Three of these hold the glass under a lamp's reflector, 60,000 a year in all. The owner undoes one to change the bulb, so it must survive being taken off and put back.

Work from the underside of the reflector's flange, downwards, and from the lamp's axis. The glass is a dome 100 mm across and 3 thick. Its rim touches the flange, its edge is upright for the first 2 mm, and below that the outside is a sphere of 82 mm radius that ends 19 mm down. An M3 thread in the flange at radius 56 is yours to use. The shade's wall is at radius 66.3.

The glass weighs 58 g and may reach 170 °C. It must not rattle, and it varies a little in thickness, as glass does. Don't shade the light more than you need to.

Glass that varies in size and must not rattle wants a spring, so the clip is stainless 301 spring strip, 0.4 mm thick and 8 wide. It keeps its spring at 170 °C and needs no plating.

A flat foot with a 3.4 mm hole goes under the screw. The strip then turns down at radius 51, leaving 0.8 mm beside the glass edge, and turns in again under the dome. This toe slopes 17 degrees downwards, less than the glass does at that point, so its tip touches first. Fitting the glass springs it back by about 0.5 mm, which supplies the grip and takes up the variation.

The tip reaches in to radius 43.5, so it covers only a small patch near the rim. The foot ends 4 mm outside the screw, at radius 60, clear of the shade.

Both bends have a 1.6 mm inside radius, four times the thickness, so that hard strip does not crack. A multi-slide pierces, shears and bends it in one pass.

CAD program (OpenSCAD, mm):

```openscad
// Glass clip.

$fn = 96;

CLIP_W = 8;
CLIP_T = 0.4;
CLIP_R = 1.6;
CLIP_TOE = 6.5;
CLIP_TURN = 73;  // the glass springs the toe back by 0.5
CLIP_SCREW_R = 56;
CLIP_FOOT = 4;
CLIP_LEG_R = 51;
CLIP_LEG = 0.5;
CLEAR_M3 = 3.4;

function polar(centre, r, angle) = centre + r * [cos(angle), sin(angle)];

function arc(centre, r, start, end) =
    let (steps = ceil(abs(end - start) * $fn / 360))
    [for (i = [0:steps]) polar(centre, r, start + (end - start) * i / steps)];

// The bent strip from the foot to the tip of the toe, in the XZ plane; the screw is at the origin.
module clip_profile() {
    r = CLIP_R + CLIP_T / 2;
    outer = CLIP_R + CLIP_T;
    leg_x = CLIP_LEG_R - CLIP_SCREW_R;
    // centres of the two bends
    knee = [leg_x + r, -outer];
    heel = [leg_x - r, -outer - CLIP_LEG];
    toe_top = polar(heel, CLIP_R, -CLIP_TURN);
    toe_bottom = polar(heel, outer, -CLIP_TURN);
    toe_angle = 270 - CLIP_TURN;
    polygon(concat(
        [[CLIP_FOOT, 0]],
        arc(knee, outer, 90, 180),
        arc(heel, CLIP_R, 0, -CLIP_TURN),
        [polar(toe_top, CLIP_TOE, toe_angle), polar(toe_bottom, CLIP_TOE, toe_angle)],
        arc(heel, outer, -CLIP_TURN, 0),
        arc(knee, CLIP_R, 180, 90),
        [[CLIP_FOOT, -CLIP_T]]
    ));
}

module screw_hole() {
    cylinder(h = CLIP_T * 4, d = CLEAR_M3, center = true);
}

module clip() {
    difference() {
        rotate([90, 0, 0])
            linear_extrude(height = CLIP_W, center = true)
                clip_profile();
        screw_hole();
    }
}

clip();
```
